- Joins a drive screw's bearings and a stepper motor to the end of a slide's base. Datum: screw axis and the base's end face.
- Base: M3 threads at ±19.5, 6 below the axis; 3.02 mm dowel holes at ±21.5, 11 below. Mounting face 15 below; nothing higher than 15 above.
- Bearing pair 6 x 17 x 6, 12 long, held by an M18 x 0.75 ring 3.1 long.
- Behind the bearings: clamp screws at 3.8 mm, in a locknut, and 8.2 mm, in the coupling, both tightened from below; a coupling 13 across; the motor's face at 21.5.
- Motor: NEMA 11, pilot 22 x 2, M2.5 on a 23 mm square.
- The screw's 9.5 mm collar passes the front. At one end of travel a nut flange strikes the front face.
- Cable bracket on either side: M2.5 at 20 mm, 0.5 above and 5.5 below the axis.
- Lead guard on the +Y side, under the bracket: M3 at 13 mm, 5 above the axis.
- Lid below the clamp screws: M2 at 21 mm, 7.1 to either side of the axis.
- Forced by hand, the screw loads it with 1.65 kN either way.
- 300 a year.

Bearings and motor must share one axis, so seat, ring thread and motor pilot are bored from the motor side in one holding. Milled 6061 suits 300 a year and keeps the drive end light.

A 1.5 mm lip at the front holds the bearings. The body's top is flat, 8 mm above the axis, and the 18.4 mm coupling chamber would break through it. A ridge 12 mm wide rises to 10 mm and leaves 0.8 mm over the bore. Below, a 9 x 10.4 mm window reaches both clamp screws.

Ears 4.5 mm thick take the M3 screws and the pressed dowels. When 1.65 kN pulls at the axis, the housing tips about its foot, 14 mm down, and each screw sees 1,650 x 14/(2 x 8) = 1.4 kN. The motor flange is 6 mm thick. The front block covers the lower motor screws, so 3.4 mm holes through it let a driver in while the housing is off the base.

CAD program (FreeCAD, mm):

```python
"""Housing."""

import FreeCAD as App
import Part
from FreeCAD import Vector
from math import radians, sqrt, tan

AXIS_Z = 15
PITCH = {2: 0.4, 2.5: 0.45, 3: 0.5, 4: 0.7}  # ISO metric coarse
CLEAR = {2: 2.2, 2.5: 2.9, 3: 3.4, 4: 4.5}
DRILL_POINT = 140
FOOT_SCREW_Y, FOOT_SCREW_Z = 19.5, 9
FOOT_DOWEL_Y = 21.5
FOOT_DOWEL_Z = 4
FOOT_PRESS = 2.98
FINE_PITCH = 0.75
HOUSING_L, FRAME, FRAME_EDGE, FLANGE_T = 35, 28, 1.5, 6
FLANGE_X = HOUSING_L - FLANGE_T
BODY_TOP, BODY_LOW, BODY_EDGE, FRONT_L = 8, 9, 1, 14
RIDGE_HALF, RIDGE_TOP, RIDGE_BLEND = 6, 10, 2
BELLY_HALF, BELLY_LOW, BELLY_RELIEF = 9, 11, 2
EAR_T, EAR_Y, EAR_TOP, EAR_EDGE = 4.5, 24.5, -2.5, 1
NOTCH_L, NOTCH_Y, NOTCH_LOW, NOTCH_R = 3.4, 10, 2.5, 2
LIP_T, LIP_D, LIP_CHAMFER = 1.5, 15, 1
BEARING_D = 17
RING_THREAD, RING_BORE_FROM, RING_THREAD_FROM = 18, 12, 13.2  # M18 x 0.75
CHAMBER_D, CHAMBER_FROM = 18.4, 16.7
PILOT_D, PILOT_H, MOTOR_GRID = 22, 2, 11.5  # NEMA 11
PILOT_DEPTH = PILOT_H + 0.5  # the motor seats on its face, not on its pilot
MOTOR_HOLES = [(y, z) for y in (-MOTOR_GRID, MOTOR_GRID) for z in (-MOTOR_GRID, MOTOR_GRID)]
ACCESS_D = 3.4  # lets a straight driver through to the lower motor screws while the housing is off its dowels
WINDOW_X, WINDOW_L, WINDOW_W, WINDOW_R = 21, 9, 10.4, 2
LID_SCREW_Y, LID_THREAD, LID_DRILLED = 7.1, 4.1, 4.8
BRACKET_HOLES = [(20, 0.5), (20, -5.5)]
BRACKET_THREAD = 9  # through into the chamber
SPARE_HOLES = [(24, -7), (32, -7)]
SPARE_THREAD, SPARE_DRILLED = 3, 4
GUARD_HOLE, GUARD_THREAD, GUARD_DRILLED = (13, 5), 4.3, 5.1
SMALL_EDGE = 0.3
SIDES = (-1, 1)
X, Y, Z = Vector(1, 0, 0), Vector(0, 1, 0), Vector(0, 0, 1)


def both_sides(half):
    """A closed outline from its right half."""
    return half + [(-u, v) for u, v in reversed(half)]


def block(outline, x, length):
    """A (y, z) outline at x, extruded along +x."""
    points = [Vector(x, y, z) for y, z in outline]
    return Part.Face(Part.makePolygon(points + points[:1])).extrude(X * length)


def plain_hole(d, depth, origin, normal):
    """A hole into the face whose outward normal is given."""
    return Part.makeCylinder(d / 2, depth, origin, normal * -1)


def blind_hole(d, depth, origin, normal):
    """A drilled hole that ends in the drill's point."""
    point = Part.makeCone(d / 2, 0, d / 2 / tan(radians(DRILL_POINT / 2)), origin - normal * depth, normal * -1)
    return plain_hole(d, depth, origin, normal).fuse(point)


def countersink(d, origin, normal):
    return Part.makeCone(d / 2, 0, d / 2, origin, normal * -1)


def tapped_hole(size, thread, drilled, origin, normal):
    """A metric thread at its major diameter, with the core hole below it."""
    hole = plain_hole(size, thread, origin, normal)
    if drilled:
        hole = hole.fuse(blind_hole(size - PITCH[size], drilled, origin, normal))
    return hole


def frame_section():
    """The 28 mm square of a NEMA 11 motor."""
    a, b = FRAME / 2, FRAME / 2 - FRAME_EDGE
    return both_sides([(b, -a), (a, -b), (a, b), (b, a)])


half = FRAME / 2
top = [(half, BODY_TOP - BODY_EDGE), (half - BODY_EDGE, BODY_TOP)]

# Ears, bearing block, body with its belly, and motor flange
ears = block(both_sides([
    (EAR_Y - EAR_EDGE, -half),
    (EAR_Y, -half + EAR_EDGE),
    (EAR_Y, EAR_TOP - EAR_EDGE),
    (EAR_Y - EAR_EDGE, EAR_TOP),
]), 0, EAR_T)
front = block(both_sides([(half, -half), *top]), 0, FRONT_L)
body = block(both_sides([(BELLY_HALF, -BELLY_LOW), (BELLY_HALF, -BODY_LOW), (half, -BODY_LOW), *top]), 0, FLANGE_X)
flange = block(frame_section(), FLANGE_X, FLANGE_T)
housing = ears.multiFuse([front, body, flange]).removeSplitter()

# Reliefs in the belly's corners, for the cutter and the screw heads
for x in (FRONT_L + BELLY_RELIEF, FLANGE_X - BELLY_RELIEF):
    for s in SIDES:
        housing = housing.cut(plain_hole(2 * BELLY_RELIEF - 0.03, BELLY_LOW - BODY_LOW, Vector(x, s * BELLY_HALF, -BELLY_LOW), -Z))

# Ridge over the bore: it rises at 45 degrees from the front edge and blends into the flange
blend_x, blend_y = FLANGE_X - RIDGE_BLEND, RIDGE_HALF + RIDGE_BLEND
mid = RIDGE_BLEND / sqrt(2)
p1 = Vector(0, -RIDGE_HALF, BODY_TOP)
p2 = Vector(blend_x, -RIDGE_HALF, BODY_TOP)
p3 = Vector(FLANGE_X, -blend_y, BODY_TOP)
p4 = Vector(FLANGE_X, blend_y, BODY_TOP)
p5 = Vector(blend_x, RIDGE_HALF, BODY_TOP)
p6 = Vector(0, RIDGE_HALF, BODY_TOP)
outline = Part.Wire([
    Part.LineSegment(p1, p2).toShape(),
    Part.Arc(p2, Vector(blend_x + mid, -blend_y + mid, BODY_TOP), p3).toShape(),
    Part.LineSegment(p3, p4).toShape(),
    Part.Arc(p4, Vector(blend_x + mid, blend_y - mid, BODY_TOP), p5).toShape(),
    Part.LineSegment(p5, p6).toShape(),
    Part.LineSegment(p6, p1).toShape(),
])
ridge = Part.Face(outline).extrude(Z * (RIDGE_TOP - BODY_TOP))
housing = housing.fuse(ridge).removeSplitter()
slope = Part.Face(Part.makePolygon([
    Vector(0, -RIDGE_HALF, BODY_TOP),
    Vector(RIDGE_TOP - BODY_TOP, -RIDGE_HALF, RIDGE_TOP),
    Vector(0, -RIDGE_HALF, RIDGE_TOP),
    Vector(0, -RIDGE_HALF, BODY_TOP),
])).extrude(Y * (2 * RIDGE_HALF))
housing = housing.cut(slope)

# Corner notches in the front face
for s in SIDES:
    notch = Part.makeBox(NOTCH_L, half, half, Vector(0, s * (NOTCH_Y + half / 2) - half / 2, NOTCH_LOW))
    notch = notch.makeFillet(NOTCH_R, [e for e in notch.Edges if e.BoundBox.XLength > NOTCH_L / 2])
    housing = housing.cut(notch)

# Motor pilot, coupling chamber, retainer thread and bearing seat, all from the motor side
motor_face = Vector(HOUSING_L, 0, 0)
housing = housing.cut(countersink(PILOT_D + 2 * SMALL_EDGE, motor_face, X))
for d, depth in (
    (PILOT_D, PILOT_DEPTH),
    (CHAMBER_D, HOUSING_L - CHAMBER_FROM),
    (RING_THREAD, HOUSING_L - RING_THREAD_FROM),
    (RING_THREAD - FINE_PITCH, HOUSING_L - RING_BORE_FROM),
    (BEARING_D, HOUSING_L - LIP_T),
    (LIP_D, HOUSING_L),
):
    housing = housing.cut(plain_hole(d, depth, motor_face, X))
housing = housing.cut(Part.makeCone(LIP_D / 2 + LIP_CHAMFER, LIP_D / 2, LIP_CHAMFER, Vector(0, 0, 0), X))
for y, z in MOTOR_HOLES:
    housing = housing.cut(plain_hole(CLEAR[2.5], FLANGE_T, Vector(HOUSING_L, y, z), X))
for s in SIDES:
    housing = housing.cut(plain_hole(ACCESS_D, FRONT_L, Vector(FRONT_L, s * MOTOR_GRID, -MOTOR_GRID), X))

# Screws and dowels to the base
for s in SIDES:
    housing = housing.cut(plain_hole(CLEAR[3], EAR_T, Vector(EAR_T, s * FOOT_SCREW_Y, FOOT_SCREW_Z - AXIS_Z), X))
    housing = housing.cut(plain_hole(FOOT_PRESS, EAR_T, Vector(0, s * FOOT_DOWEL_Y, FOOT_DOWEL_Z - AXIS_Z), -X))

# Window to the coupling and the locknut
window = Part.makeBox(WINDOW_L, WINDOW_W, BELLY_LOW / 2, Vector(WINDOW_X - WINDOW_L / 2, -WINDOW_W / 2, -BELLY_LOW))
window = window.makeFillet(WINDOW_R, [e for e in window.Edges if e.BoundBox.ZLength > BELLY_LOW / 4])
housing = housing.cut(window)
for s in SIDES:
    housing = housing.cut(tapped_hole(2, LID_THREAD, LID_DRILLED, Vector(WINDOW_X, s * LID_SCREW_Y, -BELLY_LOW), -Z))

# Threads in the sides: the cable bracket fits on either hand
for x, z in BRACKET_HOLES:
    for s in SIDES:
        housing = housing.cut(tapped_hole(2.5, BRACKET_THREAD, None, Vector(x, s * half, z), Y * s))
for x, z in SPARE_HOLES:
    housing = housing.cut(tapped_hole(2, SPARE_THREAD, SPARE_DRILLED, Vector(x, -half, z), -Y))
housing = housing.cut(tapped_hole(3, GUARD_THREAD, GUARD_DRILLED, Vector(GUARD_HOLE[0], half, GUARD_HOLE[1]), Y))

result = housing.removeSplitter()
Part.show(result)
```
